Please design the roller that leads a cover film down to the sealing station of a taping machine. The film bends round it by about 25°. It runs on a fixed shoulder screw in an upright plate. The shoulder is 7.96 mm across and 60 mm long, and the head is 13 mm across. Measured from the plate's face, the film's middle is at 36.3 mm; the film is 5.4 mm wide. A grooved roller further on does the exact guiding. However, when an operator threads new film it can wander toward the plate, and it must not get caught between plate and roller. Film tension stays below 1 N and speed below 80 mm/s. The film must not be held back noticeably. Sixty a year, one in each machine.

There are two jobs: let the film turn with almost no drag, and keep it off the plate.

The film runs on a plain part 14 across, from 20 to 59.8 along the roller, so its lane lies well inside. Next to the plate the roller is 25 across for its first 20. That step stands 5.5 proud and stops a wandering film before it reaches the gap at the plate.

It is turned from 6061 bar and weighs about 35 g. It runs directly on the shoulder, which must be wiped with thin oil when the roller is put on. With friction of 0.2, its weight and the film's 0.4 N on it then hold the film back by 0.75 N x 0.2 x 4 / 7 = 0.09 N. Dry, bare aluminium on steel has about 0.5 and can gall, and the roller would take 0.21 N to turn. Ball bearings would gain nothing that matters here.

The bore is reamed to 8.00, which leaves 0.04 of play. At 59.8 long the roller has 0.2 of end play under the screw's head. The end edges are broken by 0.5.

The part in FreeCAD (millimetres):

```python
"""Guide roller."""

import FreeCAD as App
import Part
from FreeCAD import Vector

PIVOT_L = 8
PIN_D = 6
PLAY = 0.1
AXLES = {PIVOT_L: (PIN_D, 5), 40: (PIN_D, 5), 60: (8, 6)}  # ISO 7379 shoulder screws by length: shoulder, thread; what runs on them is 0.2 shorter


def half_section(steps, bore, edge=0.3):
    """Half of a turned piece along z: steps as (diameter, from, to), rising, with the edges of both ends broken."""
    def flank(rows, way):
        points = [(d / 2, z) for d, *span in rows for z in span]
        (r0, z0), (r1, z1) = points[0], points[-1]
        start = [(r0 - way * edge, z0), (r0, z0 + edge)]
        end = [(r1, z1 - edge), (r1 - way * edge, z1)]
        return start + points[1:-1] + end
    low, high = steps[0][1], steps[-1][2]
    corners = flank(steps, 1) + flank([(bore, low, high)], -1)[::-1]
    points = [Vector(r, 0, z) for r, z in corners]
    return Part.Face(Part.makePolygon(points + points[:1]))


def roller(*steps, end_play=2 * PLAY):
    """The last step ends short of its shoulder screw's length by the end play."""
    d, start, length = steps[-1]
    profile = half_section([*steps[:-1], (d, start, length - end_play)], AXLES[length][0], 0.5)
    return profile.revolve(Vector(0, 0, 0), Vector(0, 0, 1), 360)


result = roller((25, 0, 20), (14, 20, 60))
Part.show(result)
```
